- Datum: the face of the gearbox case that this part closes is z = 0, outward positive; the crank axle is at (0, 0).
- Bears two 2 mm steel axles, at (0, 0) and (-11.7, 0), which pass through at 500 rpm, with up to 15 N sideways when the drive is blocked.
- Wheel and crank hubs begin at z = 1.2.
- The case offers two dowels, 1.2 mm across and 0.9 high, at (5.2, -3.5) and (-13, 6.2), and pilots for 1.4 mm screws at (4.2, 9.4) and (-10, 8.8).
- Two 1 mm gear pins, fixed in the case, end at z = 0.55, at (-3.66, 5.42) and (-5.85, 0). They must not work out.
- The gear on the first pin ends at z = -2.6 and must not climb. Gears 9.3 mm across on both axles end at z = -0.2. The gear on the second pin ends at z = -0.25; its wheel, also 9.3 mm across, has its top at z = -2.75.
- The chassis floor lies below, at y = -4.9.
- Any lid must fit any case. Volume: 200,000 a year.

This is a 1 mm acetal plate, which leaves 0.2 mm to the hubs. Its two 2.06 mm bores are the axles' outer bearings; 15 N on 2 by 0.9 mm is about 8 MPa, which acetal bears for a short stall.

Only the dowels may place it, or four fits would fight. One dowel has a round 1.24 mm hole. The other has a slot 0.3 mm longer, along the line between them, which takes up differences in spacing. The gear pins get 1.15 mm seats with a lead-in. These are blind, with 0.35 mm of plate left, so a pin cannot escape.

A boss 2.45 mm long reaches down to within 0.15 mm of the first gear. It is 3.1 mm across at its tip and passes the crank axle's gear by 0.3 mm. All of it leaves a straight mould that parts at the inner face.

The part in CadQuery (millimetres):

```python
"""Gearbox lid. A round hole and a slot set it on the case's two dowels."""

import math
import cadquery as cq

DRAFT = 0.7  # degrees, on the boss, and on the case's walls, whose lean the outline follows
WALL = 1  # the spider's mouldings
AXLE_Z = 7
AXLE_D = 2
AXLE_RUN = 0.06
MODULE = 0.3
PINION_TEETH, FIRST_TEETH, SECOND_TEETH, OUTPUT_TEETH = 8, (33, 9), (30, 9), 30
GEAR_WAYS = (180, 68, 0)  # from the axle to the second gear, on to the first, on to the motor
WHEEL_AT = (-MODULE * (OUTPUT_TEETH + SECOND_TEETH[1]), 0)  # the second gear stands between two output gears: the cranks' and the wheel's
CASE_Z, LID_Z = 1.9, 9.2
FACE = 1.5
SECOND_Z = 4.95
GEAR_PIN, GEAR_PIN_Z = (1, 8), 1.75
LID_SCREWS, LID_DOWELS, DOWEL_D = [(4.2, 9.4), (-10, 8.8)], [(5.2, -3.5), (-13, 6.2)], 1.2
DOWEL_PLAY, DOWEL_SLOT, PIN_PLAY = 0.04, 0.3, 0.15  # in the lid: the dowels' play, what the second one's slot adds to it, the gear pins' play
FLOOR_Z = 1.1
FLOOR_TOP = FLOOR_Z + WALL
SMALL_SCREW = (1.4, 1.1, 1.6)


def polar(radius, angle, origin=(0, 0)):
    return (origin[0] + radius * math.cos(math.radians(angle)), origin[1] + radius * math.sin(math.radians(angle)))


def lean(height, draft=DRAFT):
    """How far a drafted wall leans over a height."""
    return abs(height) * math.tan(math.radians(draft))


def post(at, root, tip, d, draft=DRAFT):
    """A round post or core pin along z, d across at its tip and wider toward its root."""
    return turned((0, root), (d / 2 + lean(tip - root, draft), root), (d / 2, tip), (0, tip), at=at)


def turned(*profile, at=(0, 0)):
    """A solid of revolution about z from its corners (radius, z)."""
    return cq.Workplane("XZ", origin=(*at, 0)).polyline(profile).close().revolve(360, (0, 0), (0, 1))


def belt(circles):
    """The outline of a belt round circles (x, y, radius), listed anticlockwise."""
    pairs = list(zip(circles, circles[1:] + circles[:1]))
    normals = [math.degrees(math.atan2(b[1] - a[1], b[0] - a[0]) - math.acos((a[2] - b[2]) / math.dist(a[:2], b[:2]))) for a, b in pairs]
    on = lambda circle, angle: polar(circle[2], angle, circle)
    outline = cq.Workplane("XY").moveTo(*on(circles[0], normals[-1]))
    for (a, b), leaves, arrives in zip(pairs, normals, normals[-1:] + normals):
        outline = outline.threePointArc(on(a, arrives + (leaves - arrives) % 360 / 2), on(a, leaves)).lineTo(*on(b, leaves))
    return outline.close()


def lead_in(at, mouth, way, d, size=0.2):
    """The chamfer at the mouth of a bore along z; way points into the bore."""
    return turned((0, mouth), (d / 2 + size, mouth), (d / 2 - 0.1, mouth + way * (size + 0.1)), (0, mouth + way * (size + 0.1)), at=at)


SECOND_AT = polar(MODULE * (OUTPUT_TEETH + SECOND_TEETH[1]) / 2, GEAR_WAYS[0])
FIRST_AT = polar(MODULE * (SECOND_TEETH[0] + FIRST_TEETH[1]) / 2, GEAR_WAYS[1], SECOND_AT)
MOTOR_AT = polar(MODULE * (FIRST_TEETH[0] + PINION_TEETH) / 2, GEAR_WAYS[2], FIRST_AT)
CASE_FLOOR = FLOOR_TOP + 0.1 - AXLE_Z
CASE_NOSE = MODULE * OUTPUT_TEETH / 2 + 1.5
CASE_TOP = [(*LID_DOWELS[0], 1.3), (*MOTOR_AT, 4.1), (*LID_SCREWS[0], 1.7), (*FIRST_AT, 6.5), (*LID_SCREWS[1], 1.7)]
LID_OUTLINE = [*CASE_TOP, (*LID_DOWELS[1], 1.3), (*WHEEL_AT, CASE_NOSE)]

(x0, y0), (x1, y1) = LID_DOWELS
lid = belt([(x, y, r - lean(LID_Z - CASE_Z)) for x, y, r in LID_OUTLINE]).extrude(WALL)
lid = lid.intersect(
    cq.Workplane("XY", origin=(0, CASE_FLOOR + lean(LID_Z), 0)).box(60, 30, WALL, centered=(True, False, False))
)
for places, d in (([(0, 0), WHEEL_AT], AXLE_D + AXLE_RUN), (LID_SCREWS, SMALL_SCREW[2]), (LID_DOWELS[:1], DOWEL_D + DOWEL_PLAY)):
    lid = lid.cut(cq.Workplane("XY").pushPoints(places).circle(d / 2).extrude(WALL))
lid = lid.cut(
    cq.Workplane("XY")
    .pushPoints(LID_DOWELS[1:])
    .slot2D(DOWEL_SLOT + DOWEL_D + DOWEL_PLAY, DOWEL_D + DOWEL_PLAY, math.degrees(math.atan2(y1 - y0, x1 - x0)))
    .extrude(WALL)
)
for at in ((0, 0), WHEEL_AT):
    lid = lid.cut(lead_in(at, 0, 1, AXLE_D + AXLE_RUN, 0.1))
boss_end = SECOND_Z + FACE + 0.3 - LID_Z
lid = lid.union(post(FIRST_AT, 0, boss_end, 3.1))  # keeps the first gear down
for at, mouth in ((FIRST_AT, boss_end), (SECOND_AT, 0)):  # blind seats shut the pins in
    lid = lid.cut(post(at, mouth, GEAR_PIN_Z + GEAR_PIN[1] + 0.1 - LID_Z, GEAR_PIN[0] + PIN_PLAY, 0))
    lid = lid.cut(lead_in(at, mouth, 1, GEAR_PIN[0] + PIN_PLAY, 0.1))

result = lid
```
